When a measuring machine is shipped, a metal jaw with a pin holds its ram, and something must stop the ram from rattling against the jaw. The ram's front face is flat, 60 mm wide, lapped, and must not be marked. The jaw's face lies parallel to it at a distance of 2 mm. With x = 0 at the ram's centre, the jaw ends at x = -26 with a corner rounded to 3 mm, so that face is flat from x = -23 to the start of an inside corner radius at x = 27.5, and it is 16 mm high. The pin carries the ram's weight, so this part takes only vibration. It stays with the jaw when that is removed, and is used again for later moves. 300 are needed each year.

A soft filler under light pressure is all that is needed, so I use a strip of foam. It cannot scratch the lapped face, and it takes up small errors in the gap.

The strip is 3 mm thick when free. In the 2 mm gap it is squeezed by a third, enough to stay in touch with both faces while the ram shakes. It uses the jaw's full 16 mm height and is 46 mm long, centred on the ram. At the jaw's open end it stops just where the 3 mm rounding begins, so its whole length is backed, and it leaves 4.5 mm to the inside corner radius, where the foam would otherwise ride up.

It is cut by laser from sheet as a plain rectangle, which needs no tool. Glue holds it to the jaw, so it comes away with it and leaves nothing on the ram.

CAD program (OpenSCAD, mm):

```openscad
// Lock pad. Drawn at its free thickness; the lock squeezes it by a third against the ram.

$fn = 96;

RAM_LOCK_T = 16;
RAM_LOCK_GAP = 2;
LOCK_PAD_W = 46;
LOCK_PAD_T = 3;

translate([-LOCK_PAD_W / 2, -RAM_LOCK_GAP, -RAM_LOCK_T])
    cube([LOCK_PAD_W, LOCK_PAD_T, RAM_LOCK_T]);
```
